Middle frame of a fanless servo motor. Datum: front end face, plus to the rear; angles anticlockwise seen from behind.
- Holds a stator stack 120.2 ±0.055 mm across, from 16.5 to 68.5 mm, up to 90 °C and 21.5 N m; an M4 set screw enters its notch from the top at 29 mm.
- Front flange: 117.97 mm spigot, 5 mm long. Rear shield: 119.97 mm spigot, 5 mm long, its face at 82 mm. Each spigot carries an O-ring that seals in the bore.
- Four M5 tie screws pass end to end at radius 68 mm, 58° and every 90°; a 5 mm dowel enters each end at 122°.
- Outside: within 130 mm square, leaving 16 mm washers free at the corners of a 145 mm bolt circle.
- On top: a gasketed box, four M3 screws on 38 x 52 mm centred at 47 mm; an M4 earth screw inside it at 51 mm, 14 mm to the right.
- Three leads in a flat 19 x 4 mm sleeve leave upwards behind the stack.
- IP65. 20,000 a year.

One cross-section serves the whole length, so an extrusion in 6063-T6 gives the outline, the bore's stock and the screw ports in a single step, and conducts heat well.

The section is 130 mm square with 22 mm cut from each corner for the mounting bolts' washers. The ports are 5.8 mm round 5 mm screws and dowels, because extruded holes stray from the turned bore. At least 4 mm of wall stays beside them.

The stack is shrunk into a 120 mm bore. The interference is 0.2 mm, and 0.145 mm with the smallest stack. Warming by 70 K costs 120 x 11e-6 x 70 = 0.09 mm, which leaves 0.05 mm for the bore's tolerance. The bore must therefore be held to H7, at most 0.035 mm over size; then even the smallest stack stays tight, by 0.018 mm. The front bore is 118 mm, and the step at 16.5 mm stops the stack.

The top carries a 50 mm strip of extra stock, milled flat for the gasket. The lead window, 24 x 9 mm, is open for 5.5 mm behind the stack, and its outer edge is chamfered. The box's M3 threads are blind; the M4 threads go through, but lie under the box.

The model, in CadQuery:

```python
"""Housing.

Z points to the rear from the front end face, with Y up. A station (..._AT) is a distance behind the motor's mounting face, which lies FLANGE_T in front of that end.
"""

import math
import cadquery as cq

LEAD_IN = 0.5
PITCH = {2: 0.4, 2.5: 0.45, 3: 0.5, 4: 0.7, 5: 0.8, 6: 1}  # ISO coarse threads
THROUGH_TAP = 9.5  # runs out behind a wall
FRAME = 130
FLANGE_T = 11
FRONT_BEARING, FRONT_BEARING_AT = (25, 62, 17, 37), 5.5  # 6305
FRONT_STOP_AT = FRONT_BEARING_AT + FRONT_BEARING[2]
FRONT_STOP_T = 4
HUB_GAP = 1
ARM_W, ARM_R, RELIEF_R = 86, 6, 8
BODY_END_AT = 99
SHIELD_T = 6
SHIELD_AT = BODY_END_AT - SHIELD_T
HOUSING_L = SHIELD_AT - FLANGE_T
FRONT_BORE = 118
TIE_R = 68
TIE_ANGLE = 58
PORT_D = 5.8  # ISO 273 coarse for M5, as the extruded screw ports stray by 0.3 from the turned bores
WINDOW_W, WINDOW_L, WINDOW_R, WINDOW_AT, WINDOW_EDGE = 24, 9, 3.5, 80.5, 0.3  # for the phase leads: 5.5 of it lie behind the stack
LOCK_AT, EARTH_X, EARTH_AT = 40, 14, 62
STATOR_D = 120
STACK_AT = FRONT_STOP_AT + FRONT_STOP_T + HUB_GAP
BOX_W = 46
BOX_L = 60
BOX_R = 4
BOX_AT = 58
BOX_SCREWS = (BOX_W - 2 * BOX_R, BOX_L - 2 * BOX_R)
BOX_TAP = 5


def lean(height, angle):
    return height * math.tan(math.radians(angle))


def polar(radius, angle):
    return radius * math.cos(math.radians(angle)), radius * math.sin(math.radians(angle))


def turned(points):
    """A round piece about Z, from points (radius, z)."""
    return cq.Workplane("XZ").polyline(points).close().revolve(360, (0, 0, 0), (0, 1, 0))


def drill_depth(d, depth):
    return round(depth + 1.5 * PITCH[d] + 0.1, 1)


def tapped(d, depth, point=140):
    """A blind tapped hole that goes down from z = 0, with its countersink and its drill's point."""
    core, floor, mouth = (d - PITCH[d]) / 2, drill_depth(d, depth), d / 2 + 0.2
    return turned([(0, 0), (mouth, 0), (d / 2, -0.2), (d / 2, -depth), (core, -depth), (core, -floor), (0, -floor - lean(core, 90 - point / 2))])


def on_top(height, z, x=0):
    """A workplane that looks up, with Y to the rear."""
    return cq.Workplane(cq.Plane(origin=(x, height, z), xDir=(-1, 0, 0), normal=(0, 1, 0)))


TIE_SCREWS = [polar(TIE_R, TIE_ANGLE + 90 * i) for i in range(4)]
SPARE_PORTS = [(-x, y) for x, y in TIE_SCREWS]
STATOR_STOP = STACK_AT - FLANGE_T
HOUSING_BORE = [(STATOR_D / 2 + LEAD_IN, HOUSING_L), (STATOR_D / 2, HOUSING_L - 2 * LEAD_IN), (STATOR_D / 2, STATOR_STOP), (FRONT_BORE / 2, STATOR_STOP), (FRONT_BORE / 2, 2 * LEAD_IN), (FRONT_BORE / 2 + LEAD_IN, 0)]


def bored(contour):
    """The stock between a contour and the axis."""
    return turned([*contour, (0, contour[-1][1]), (0, contour[0][1])])


# A square with its four corners relieved
root = ARM_W / 2 + 1
housing = (
    cq.Workplane("XY")
    .box(FRAME, ARM_W, HOUSING_L, centered=(True, True, False))
    .union(cq.Workplane("XY").box(ARM_W, FRAME, HOUSING_L, centered=(True, True, False)))
    .edges("|Z")
    .edges(cq.selectors.BoxSelector((-root, -root, -1), (root, root, HOUSING_L + 1)))
    .fillet(RELIEF_R)
    .edges("|Z and (>X or <X or >Y or <Y)")
    .fillet(ARM_R)
)

# Screw ports and turned bores
ports = cq.Workplane("XY").pushPoints(TIE_SCREWS + SPARE_PORTS).circle(PORT_D / 2).extrude(HOUSING_L)
housing = housing.cut(ports).cut(bored(HOUSING_BORE))

# Window for the phase leads
window_z = WINDOW_AT - FLANGE_T
window = on_top(FRAME / 2, window_z).rect(WINDOW_W, WINDOW_L).extrude(-10).edges("|Y").fillet(WINDOW_R)
housing = (
    housing.cut(window)
    .edges(
        cq.selectors.BoxSelector(
            (-WINDOW_W / 2 - 1, FRAME / 2 - 0.1, window_z - WINDOW_L / 2 - 1),
            (WINDOW_W / 2 + 1, FRAME / 2 + 0.1, window_z + WINDOW_L / 2 + 1),
        )
    )
    .chamfer(WINDOW_EDGE)
)

# Tapped holes for the box, the lock screw and the earth screw
box_hole = tapped(3, BOX_TAP).val()
housing = housing.cut(
    on_top(FRAME / 2, BOX_AT - FLANGE_T)
    .rarray(*BOX_SCREWS, 2, 2)
    .eachpoint(lambda loc: box_hole.moved(loc), True)
)
through_hole = tapped(4, THROUGH_TAP).val()
for place in (on_top(FRAME / 2, LOCK_AT - FLANGE_T), on_top(FRAME / 2, EARTH_AT - FLANGE_T, EARTH_X)):
    housing = housing.cut(cq.Workplane(obj=through_hole.moved(place.plane.location)))

result = housing
```
